- Job: floor and side walls of a plug-in power module; carries everything else.
- Datum: left outer side, underside, faceplate's front (x, z, y). Case 114 wide, 41 high, 211.5 long; the faceplate fills the first 1.52.
- Fan: 40 square, centre x 58.5, z 20.5, back to y 31.
- Front wall inside the sides: M3 threads at y 8.5, z 8.7 and 31.7.
- Cover: 0.91 sheet, flush outside, sides down to z 29.5 but clear of the front 13.9 below z 36.7. M3 screws at y 22 and 141, z 34.2; locating notch 3 wide at y 134, up to z 33.5.
- Rear panel: M3 threads above the floor at x 55 and 68, y 204.1.
- Board: eight clinch standoffs, 5.4 holes, at (9, 21.5), (105, 21.5), (59, 86.5), (105, 110), (9, 133), (79.2, 149.5), (12.5, 201.5), (101.5, 201.5).
- Shelf key: 3 wide at x 46, from y 202.5.
- Pull 100 N; module 1.4 kg; 20,000 a year.

A channel open at the top lets the board drop in, and one progressive die can make it from 0.91 mm galvanised steel with every hole included.

The cover must lie flush, so above z 27.4 the walls step in 0.95 mm, just over its sheet. At the front they do not: separate lugs stay at full width, to meet the front wall's threads. A relief slot frees each lug from the step.

The fan leaves only 0.5 mm above and below, less than the sheet, so the floor is cut away 41 mm wide. A slot 4 mm wide and 10 mm long takes the key.

Screws that enter from outside must not catch as the module slides into its shelf. Their 120° countersinks are 0.6 mm deep and stay within the sheet. The cover's screws need thread, so the walls get collars that make it 1.9 mm long. On each side a pressed peg, 2.4 mm across and 0.5 mm high, enters the cover's notch.

CAD program (CadQuery, mm):

```python
"""Base."""

from math import radians, tan
import cadquery as cq


def about(middle, width):
    return middle - width / 2, middle + width / 2


WIDTH, HEIGHT, DEPTH = 114, 41, 211.5
MID = WIDTH / 2
T = 0.91  # 20 gauge steel, galvanised, bent at an inside radius of one thickness
CORNER_R = 0.6
JOGGLE, JOGGLE_Z, JOGGLE_ANGLE, LIP_Z = 0.95, 27.4, 30, 38.5  # the base steps in behind the cover's skirt
LUG_Y = 13.5
LUG_Z = 36.3
RELIEF = 1.5
RELIEF_Z = 26.2
SIDE_SCREW_Y, SIDE_SCREW_Z = 8.5, (8.7, 31.7)  # the right side mirrors the left
MITRE_Y, MITRE_Z = 8, 7.5  # the walls' lower front corners are cut off
COVER_SCREW_Y, COVER_SCREW_Z = (22, 141), 34.2
PEG_Y, PEG_Z, PEG_D, PEG_H = 134, 32, 2.4, 0.5  # a half-shear locates the cover by a notch in its skirt
M3, CLEAR_D, HEAD_D, HEAD_CONE, COLLAR_H = 3, 3.4, 5.5, 120, 1  # flush screws in tapped collars; the flat cone ends within the sheet
KEY_X, KEY_L = (44, 48), 10  # a slot in the floor takes the bay's tab, so no other bay or way up fits
FACE_T = 1.52
WALL_T = 1.52
FAN_SIZE = 40
FAN_DEPTH = 28
FAN_X = 58.5
FAN_Y = FACE_T + WALL_T
FAN_CUT_W, FAN_CUT_Y = FAN_SIZE + 1, FAN_Y + FAN_DEPTH + 0.6  # the base is cut out like the cover
REAR_Y = DEPTH - T
FOOT_X = (49.5, 73.5)
FOOT_SCREWS = [(x, REAR_Y - 6.5) for x in about(sum(FOOT_X) / 2, 13)]
STANDOFF_HOLE = 5.4
EARTH_SCREW, CASE_SCREW = (105, 110), (9, 133)  # they tie the mains' earth and the output's noise capacitors to the base
BOARD_SCREWS = [(9, 21.5), (105, 21.5), (59, 86.5), CASE_SCREW, (79.2, 149.5)]
PLUG_AT = (MID, 201.5)
GUIDE_X = 44.5
PLUG_SCREWS = [(MID + i * GUIDE_X, PLUG_AT[1]) for i in (-1, 1)]
STANDOFFS = [*BOARD_SCREWS, EARTH_SCREW, *PLUG_SCREWS]


def seat(x, y, z, out):
    """The place of a screw's head, which looks along out."""
    return cq.Workplane(cq.Plane(origin=(x, y, z), normal=out))


def facing_down(points, z=0):
    return [seat(x, y, z, (0, 0, -1)) for x, y in points]


def on_both_sides(y, heights, inset=0):
    return [seat(MID + i * (MID - inset), y, z, (i, 0, 0)) for i in (-1, 1) for z in heights]


def on_skirts(inset=0):
    return [place for y in COVER_SCREW_Y for place in on_both_sides(y, [COVER_SCREW_Z], inset)]


def span(x, y, z):
    """A block between two limits on each axis."""
    return cq.Workplane("XY", origin=(x[0], y[0], z[0])).box(
        x[1] - x[0], y[1] - y[0], z[1] - z[0], centered=False
    )


def cut_out(plane, u, v):
    """A punched window or notch with round corners, right through the piece."""
    outline = cq.Sketch().rect(u[1] - u[0], v[1] - v[0]).vertices().fillet(CORNER_R)
    return (
        cq.Workplane(plane)
        .center(sum(u) / 2, sum(v) / 2)
        .placeSketch(outline)
        .extrude(DEPTH, both=True)
    )


def mirrored(points):
    return points + [(WIDTH - x, v) for x, v in reversed(points)]


step_top = JOGGLE_Z + JOGGLE / tan(radians(JOGGLE_ANGLE))
rise = T / 2 * tan(radians(JOGGLE_ANGLE / 2))  # from the sheet's middle line to its outside, at the joggle's bends
wall = [(JOGGLE, LIP_Z), (JOGGLE, step_top + rise), (0, JOGGLE_Z + rise), (0, 0)]

# the bent sheet
base = (
    cq.Workplane("XZ", origin=(0, DEPTH, 0))
    .polyline(mirrored(wall))
    .close()
    .extrude(DEPTH - FACE_T)
)
base = base.edges("|Y").filter(lambda e: e.Center().z < step_top).fillet(2 * T)
base = base.edges("|Y").filter(lambda e: step_top < e.Center().z < LIP_Z - T).fillet(T)
base = base.faces(">Z or >Y or <Y").shell(-T)

# lugs and cut-outs
base = base.cut(span((0, WIDTH), (0, LUG_Y + RELIEF / 2), (RELIEF_Z, HEIGHT)))
for x in (0, WIDTH - T):
    base = base.union(span((x, x + T), (FACE_T, LUG_Y), (RELIEF_Z, LUG_Z)))
base = (
    base.cut(cut_out("YZ", (LUG_Y, LUG_Y + RELIEF), (RELIEF_Z, HEIGHT)))
    .cut(cut_out("XY", about(FAN_X, FAN_CUT_W), (0, FAN_CUT_Y)))
    .cut(cut_out("XY", KEY_X, about(DEPTH, 2 * KEY_L)))
)
for x in (0, WIDTH - 2 * T):
    base = base.cut(
        cq.Workplane("YZ", origin=(x, 0, 0))
        .polyline([(FACE_T, 0), (MITRE_Y, 0), (MITRE_Y, 2 * T), (FACE_T, MITRE_Z)])
        .close()
        .extrude(2 * T)
    )

# pegs
for place in on_both_sides(PEG_Y, [PEG_Z], JOGGLE - PEG_H):
    base = base.union(place.circle(PEG_D / 2).extrude(-PEG_H))
for place in on_both_sides(PEG_Y, [PEG_Z], JOGGLE - PEG_H + T):
    base = base.cut(place.circle(PEG_D / 2).extrude(-PEG_H))

# screws
for place in on_both_sides(SIDE_SCREW_Y, SIDE_SCREW_Z) + facing_down(FOOT_SCREWS):
    base = base.copyWorkplane(place).cskHole(CLEAR_D, HEAD_D, HEAD_CONE, depth=FACE_T)
for place in on_skirts(JOGGLE):
    base = base.union(place.circle((M3 + T) / 2).extrude(-(T + COLLAR_H)))
for place in on_skirts(JOGGLE):
    base = base.cut(place.circle(M3 / 2).extrude(-(T + COLLAR_H)))
base = base.cut(
    cq.Workplane("XY").pushPoints(STANDOFFS).circle(STANDOFF_HOLE / 2).extrude(2 * T, both=True)
)

result = base
```
